A cabinet's main switch has to sit sunk in the front, so that people and trolleys passing by cannot catch its handle. The 1.5 mm steel front skin has a cut-out 128 mm wide and 102 mm high for it, and the part wanted here closes that cut-out from behind and carries the switch at its centre. The switch has an 86 mm square front plate and a 78 mm square body that clamp a sheet between them, with a 10 mm shaft through the middle and four M4 screws on a 67 mm square; its handle rises 35 mm from the plate's seat and is turned a quarter turn by hand. Behind the skin there is room for 180 by 150 mm about the same centre. Indoor use, 60 a year.

What sets the shape is the handle: its tip may come level with the cabinet's front but not past it.

The recess is an open box folded from 1.5 mm DC01 sheet. It is 35 mm deep overall and stands against the back of the skin, so its floor lies 35 mm behind the front face, just the height of the handle. Inside it measures 128 x 102 mm, the same as the cut-out, so its walls continue the cut edges without a ledge. That leaves 21 mm to the left and right of the switch's plate for fingers, and 8 mm above and below it.

At 60 a year a laser-cut blank with four folds needs no tooling of its own, where a drawn box would need a die. Steel lets it be welded to the skin and powder coated together with it.

The floor has a 14 mm hole, 2 mm clear of the shaft all round, and four 4.5 mm holes for the M4 screws. Each wall stops 0.2 mm short of the next one's inner face, so they meet corner to corner with a gap of 0.28 mm.

The model, in FreeCAD:

```python
"""Switch recess. The back of its floor is on z = 0, 36.5 mm behind the cabinet's front; z points out of the front and y up."""

import FreeCAD as App
import Part
from FreeCAD import Vector


def grid(along, across, z=0):
    return [Vector(i * along / 2, k * across / 2, z) for i in (-1, 1) for k in (-1, 1)]


CLEAR = {3: 3.4, 4: 4.5, 5: 5.5, 6: 6.6, 8: 9, 12: 13}
SHEET = 1.5  # the recess, like the skin; the inside bend radius is one thickness
CORNER_GAP = 0.2  # from each rim's end to the plane of the next one's inner face
RECESS_W, RECESS_H = 128, 102
RECESS_D = 35
SWITCH_WAY = 14  # for its shaft
SWITCH_HOLES = grid(67, 67, -SHEET)


def trough(wide, long, z0, z1, radius):
    """A block along y, centred on the z axis, with its two long bottom edges rounded."""
    block = Part.makeBox(wide, long, z1 - z0, Vector(-wide / 2, -long / 2, z0))
    bottom = [
        e for e in block.Edges
        if abs(e.CenterOfMass.z - z0) < 1e-6 and abs(e.CenterOfMass.y) < 1e-6
    ]
    return block.makeFillet(radius, bottom)


def pan(w, h, deep, t):
    """A sheet on z = 0 with four rims folded up; they meet corner to corner above a relief."""
    pieces = []
    for wide, long, angle in ((w, h, 0), (h, w, 90)):
        x, end = wide / 2, long / 2 - t - CORNER_GAP
        outside = trough(wide, long - 4 * t, 0, deep, 2 * t)
        inside = trough(wide - 2 * t, long, t, deep + t, t)
        parts = [outside.cut(inside)]
        for u in (-x, x - t):
            parts.append(Part.makeBox(t, 2 * end, deep - 2 * t, Vector(u, -end, 2 * t)))
        pieces += [part.rotated(Vector(0, 0, 0), Vector(0, 0, 1), angle) for part in parts]
    return pieces[0].multiFuse(pieces[1:]).removeSplitter()


recess = pan(RECESS_W + 2 * SHEET, RECESS_H + 2 * SHEET, RECESS_D, SHEET)
holes = [Part.makeCylinder(SWITCH_WAY / 2, 3 * SHEET, Vector(0, 0, -SHEET))]
holes += [Part.makeCylinder(CLEAR[4] / 2, 3 * SHEET, place) for place in SWITCH_HOLES]

result = recess.cut(holes)
Part.show(result)
```
